Our motor's stator is a ring of twelve separate wound teeth, each a 36 mm pack of 0.5 mm sheets. Design the sheet that ends a pack. You set the tooth's outline; the 71 sheets below follow it.

From the motor's axis: the rotor needs a bore of 83.6 mm, and the frame takes an outside of 120.09 mm. Neighbouring teeth meet at 15° either side of the centreline and are welded outside. One tooth is clocked by a 2 mm square key centred at radius 59.7 mm. A coil with 27 mm² of copper a side goes round the tooth, over 1.05 mm of insulation.

Sheets lock by pegs 2.02 mm across and 0.25 mm high, on the centreline at radii 47 and 55.5 mm. The last sheet must hold the pegs below it but not grip the next pack in the die. Estimated peak flux is 0.58 mWb a tooth. 360,000 a year.

Alternating flux calls for thin electrical steel, M400-50A, and the numbers call for a progressive die. The same die makes every sheet. For the last one its peg punches go right through, which leaves two 2 mm holes: the pegs below press in by 0.02 mm, and nothing stands up to catch the next pack.

The tooth is 11 mm wide, so it works at 0.58 mWb / (11 × 36 mm²) = 1.5 T. The slot floor lies 53 mm from the axis. At the joint the yoke narrows to about 4.6 mm beside the weld groove, where half the flux gives some 1.8 T over a short length; I accept that for the copper room. A 17 mm shoe gathers flux from more of the rotor than the tooth's own width.

A 2 mm tongue on one flank and a groove on the other line the teeth up. Quarter-round grooves at the outer corners keep the weld below the surface. Every tooth has the key's notch, so any may take that place.

The part in FreeCAD (millimetres):

```python
"""Stator end lamination."""

import math
import FreeCAD as App
import Part
from FreeCAD import Vector

TEETH = 12
SHEET_T = 0.5
STATOR_D, STATOR_TIGHT, STATOR_BORE = 120, 0.09, 83.6
LOCK_KEY = 2
LOCK_KEY_AT = 59.7
LOCK_KEY_PLAY = 0.1
TOOTH_W, YOKE_AT, SHOE_W, SHOE_ROOT, SHOE_TIP, SLOT_CORNER = 11, 53, 17, 43.3, 42, 0.5
TONGUE_AT, TONGUE_D, TONGUE_PLAY, WELD_GROOVE_R = 57.5, 2, 0.04, 0.6
DIMPLE_D, TOOTH_DIMPLES = 2, ((0, 47), (0, 55.5))  # each sheet's pegs lock it into the next


def polar(radius, angle):
    return radius * math.cos(math.radians(angle)), radius * math.sin(math.radians(angle))


def plate(*points):
    """A polygon in XY, as thick as the sheet."""
    corners = [Vector(x, y, 0) for x, y in points]
    return Part.Face(Part.makePolygon(corners + corners[:1])).extrude(Vector(0, 0, SHEET_T))


def disc(radius, at, angle):
    """A round plate with its centre at a polar position."""
    return Part.makeCylinder(radius, SHEET_T, Vector(at, 0, 0)).rotated(Vector(0, 0, 0), Vector(0, 0, 1), angle)


def upright(shape):
    return [e for e in shape.Edges if e.BoundBox.ZLength > SHEET_T / 2]


half, far, outside = 180 / TEETH, STATOR_D, (STATOR_D + STATOR_TIGHT) / 2

sheet = plate((0, 0), polar(far, 90 - half), polar(far, 90 + half))
sheet = sheet.common(Part.makeCylinder(outside, SHEET_T))
sheet = sheet.cut(Part.makeCylinder(STATOR_BORE / 2, SHEET_T))

slot = plate((TOOTH_W / 2, YOKE_AT), (TOOTH_W / 2, SHOE_ROOT), (SHOE_W / 2, SHOE_TIP), (SHOE_W / 2, 0), (far, 0), (far, YOKE_AT))
slot = slot.makeFillet(SLOT_CORNER, [e for e in upright(slot) if abs(e.CenterOfMass.x - TOOTH_W / 2) < 0.01])
sheet = sheet.cut(slot).cut(slot.mirror(Vector(0, 0, 0), Vector(1, 0, 0)))

key_w, key_h = LOCK_KEY + LOCK_KEY_PLAY / 2, LOCK_KEY + 2 * LOCK_KEY_PLAY
key = Part.makeBox(key_w, key_h, SHEET_T, Vector(-key_w / 2, LOCK_KEY_AT - key_h / 2, 0))
sheet = sheet.cut(key.makeFillet(0.15, upright(key)))

# tongue and groove line the neighbours up
sheet = sheet.fuse(disc(TONGUE_D / 2, TONGUE_AT, 90 - half)).removeSplitter()
sheet = sheet.cut(disc((TONGUE_D + TONGUE_PLAY) / 2, TONGUE_AT, 90 + half))

for angle in (90 - half, 90 + half):  # the welds between the teeth lie in these grooves
    sheet = sheet.cut(disc(WELD_GROOVE_R, outside, angle))

for x, y in TOOTH_DIMPLES:
    sheet = sheet.cut(Part.makeCylinder(DIMPLE_D / 2, SHEET_T, Vector(x, y, 0)))

result = sheet.removeSplitter()
Part.show(result)
```
